Bottles leave a fenced machine on a conveyor. Nobody may reach in along the same way.

- EN 415-10 applies: an opening up to 400 mm high needs 850 mm of covered length.
- Bottles are 300 mm high and upright. Heights below are from the conveyor's surface.
- Four steel posts, 30 mm wide and 8 mm thick, stand beside the conveyor and reach 200 mm up. Their outer faces are 392 mm apart. They may be drilled and tapped.
- Along the conveyor, one pair stands 630 mm inside the fence's middle plane, the other 120 mm outside it.
- The conveyor's side plates end 1 mm below its surface; leave no gap above them.
- Free length: from 750 mm inside the fence to 210 mm outside, where the conveyor's gear motor begins.
- A 2 mm stainless plate is welded round the cover at the fence and shuts the opening there. The fence panel above it can be taken out.
- Wet surroundings. 20 a year.

The conveyor closes the bottom, so the cover needs a roof and two sides. That is one U, folded from 1.5 mm stainless 304, 850 mm long as the standard asks. It carries only itself and the plate that shuts the fence round it.

The inside width is 392 mm, so the sides lie against the posts. The sides are 350 mm high and hang 20 mm below the conveyor's surface, lapping 19 mm over its side plates. Above the surface 328 mm stay clear: 28 mm over a bottle, and under the 400 mm limit.

It runs from 650 mm inside the fence to 200 mm outside, which takes in both pairs of posts. At each post the side has two 6.6 mm holes for M6 screws, 20 and 180 mm above the surface, eight in all. With the fence panel above taken out, undoing them lets the cover lift off to clear a fallen bottle.

The model, in OpenSCAD:

```openscad
/*
Tunnel. Its roof lies on y = 0, and it stands upside down: y runs down, and the conveyor's surface is at y = 330.

z runs outward along the conveyor, and the fence's middle plane is at z = 1730.
TUNNEL_Z and TUNNEL_SCREW_Z are heights from the floor, where the conveyor's surface is at 1050.
*/

$fn = 96;

CLEAR_6 = 6.6;
CONVEYOR_W = 376;
RAIL_POST = [30, 8, 300];
OUTER_POST_Y = [-600, 250, 1100, 1850];
TUNNEL_Y = [1080, 1930];  // 850 long, as EN 415-10 asks of an opening up to 400 high
TUNNEL_Z = [1030, 1380];
TUNNEL_T = 1.5;
TUNNEL_SCREW_Z = [1070, 1230];
TUNNEL_W = CONVEYOR_W + 2 * (RAIL_POST[1] + TUNNEL_T);

function span(ends) = ends[1] - ends[0];

// Rectangle standing on y = 0, with its two lower corners rounded.
module round_bottomed(w, h, r) {
    hull() {
        for (x = [r - w / 2, w / 2 - r])
            translate([x, r]) circle(r);
        translate([-w / 2, r]) square([w, h - r]);
    }
}

// Sheet of thickness t, bent square with an inner radius of t.
module u_section(w, depth, t) {
    difference() {
        round_bottomed(w, depth, 2 * t);
        translate([0, t]) round_bottomed(w - 2 * t, depth, t);
    }
}

difference() {
    translate([0, 0, TUNNEL_Y[0]])
        linear_extrude(span(TUNNEL_Y))
            u_section(TUNNEL_W, span(TUNNEL_Z), TUNNEL_T);

    // Screw holes, through both walls
    for (z = TUNNEL_SCREW_Z, y = [OUTER_POST_Y[2], OUTER_POST_Y[3]])
        translate([0, TUNNEL_Z[1] - z, y])
            rotate([0, 90, 0])
                cylinder(d = CLEAR_6, h = TUNNEL_W + 2, center = true);
}
```
